- Supports the rear ends of three planet pins in a robot joint's gear stage and ties them to the output flange.
- Datum: the flange's rear face; depths run rearward from it.
- Flange: centring rim of 42.22 mm bore, 2 mm deep, with three M3 threads at radius 16, midway between planets. Screws are 20 mm long and need 5 mm of thread.
- Planets: 23.2 mm over the teeth, axes at radius 14.6, 120° apart. With their washers they need depth 0 to 13.2.
- Pins: 5 mm, ending at depth 18.2.
- Bearing: 40 mm bore, 7 mm wide, from depth 13.1.
- Rotor hub: 13 mm across, enters from the rear to depth 13.5 and spins nine times as fast. Gear grease must not escape round it.
- Rotor web: starts at depth 20.9.
- Peak load: 685 N a pin, 2.9 kN on the bearing.
- Yearly need: 6,000.

The flange and bearing leave one path for the load: three posts between the planets, joined by a ring under the bearing. I make posts and ring in one piece of 7075-T6, turned from bar, then milled and drilled.

The posts are scooped to a 12.3 mm radius round each planet axis, which clears the teeth by 0.7 mm and leaves about 1.3 mm beside each screw hole. Their outside, 42.2 mm, fits the flange's rim; the pins set the angle.

Screw heads sink 5.1 mm into the rear face, clear of the rotor. Their 6 mm counterbores leave 1 mm under the bearing seat. The pin bores are 5.02 mm, so the pins slide in and are bonded.

The centre bore is 13.4 mm. With the hub it forms a 0.2 mm gap over 6 mm, which holds grease back without rubbing at rotor speed.

The part in OpenSCAD (millimetres):

```openscad
/*
Rear carrier. Rear half of the planet carrier; its three posts stand between the planets, centred by the flange's rim and clocked by the pins.

z runs rearward, and the flange's rear face, from which the brief counts depths, lies at z = 11.3.
*/

$fn = 192;
eps = 0.01;

LEAD_IN = 0.3;
CARRIER_BEARING = [40, 52, 7];  // 6808
CARRIER_BEARING_Z = 24.4;
BOND_PLAY = 0.02;
CARRIER_JOURNAL = CARRIER_BEARING[0] - BOND_PLAY;
PLANET_COUNT = 3;
PIN_D = 5;
HUB_D = 13;
SEAL_GAP = 0.2;  // the rotor's hub runs in the carrier's bore as a gap seal, which keeps the grease from the motor
HOLE_R = 14.6;
FLANGE_BACK = 11.3;
CARRIER_D = 42.2;
CARRIER_FACE = 24.5;
CARRIER_END = CARRIER_BEARING_Z + CARRIER_BEARING[2];
CARRIER_BORE = HUB_D + 2 * SEAL_GAP;
POST_IN = 13.2;
PLANET_ROOM_R = 12.3;
POST_SCREW_R = 16;
POST_SCREW_HOLE = 3.4;  // M3 clearance
POST_SCREW_BORE = 6;
POST_SCREW_SEAT = 26.3;
PLANET_ANGLES = [for (k = [0 : PLANET_COUNT - 1]) k * 360 / PLANET_COUNT];
POST_ANGLES = [for (a = PLANET_ANGLES) a + 60];

seat = CARRIER_JOURNAL / 2;
rim = CARRIER_D / 2;
bore = CARRIER_BORE / 2;
c = LEAD_IN;

module at_polar(r, angles) {
    for (a = angles)
        rotate(a) translate([r, 0, 0]) children();
}

module body() {
    rotate_extrude()
        polygon([
            [bore, FLANGE_BACK], [rim - c, FLANGE_BACK], [rim, FLANGE_BACK + c],
            [rim, CARRIER_BEARING_Z], [seat, CARRIER_BEARING_Z], [seat, CARRIER_END - c],
            [seat - c, CARRIER_END], [bore + c, CARRIER_END], [bore, CARRIER_END - c]
        ]);
}

module planet_room() {
    translate([0, 0, FLANGE_BACK - eps])
        linear_extrude(CARRIER_FACE - FLANGE_BACK + eps) {
            circle(POST_IN);
            at_polar(HOLE_R, PLANET_ANGLES) circle(PLANET_ROOM_R);
        }
}

module pin_hole() {
    sink = PIN_D / 2 + c;
    translate([0, 0, CARRIER_FACE - eps]) {
        cylinder(d = PIN_D + BOND_PLAY, h = CARRIER_END - CARRIER_FACE + 2 * eps);
        cylinder(r1 = sink + eps, r2 = 0, h = sink + eps);
    }
}

module post_screw_hole() {
    translate([0, 0, FLANGE_BACK - eps])
        cylinder(d = POST_SCREW_HOLE, h = CARRIER_END - FLANGE_BACK + 2 * eps);
    translate([0, 0, POST_SCREW_SEAT])
        cylinder(d = POST_SCREW_BORE, h = CARRIER_END - POST_SCREW_SEAT + eps);
}

difference() {
    body();
    planet_room();
    at_polar(HOLE_R, PLANET_ANGLES) pin_hole();
    at_polar(POST_SCREW_R, POST_ANGLES) post_screw_hole();
}
```
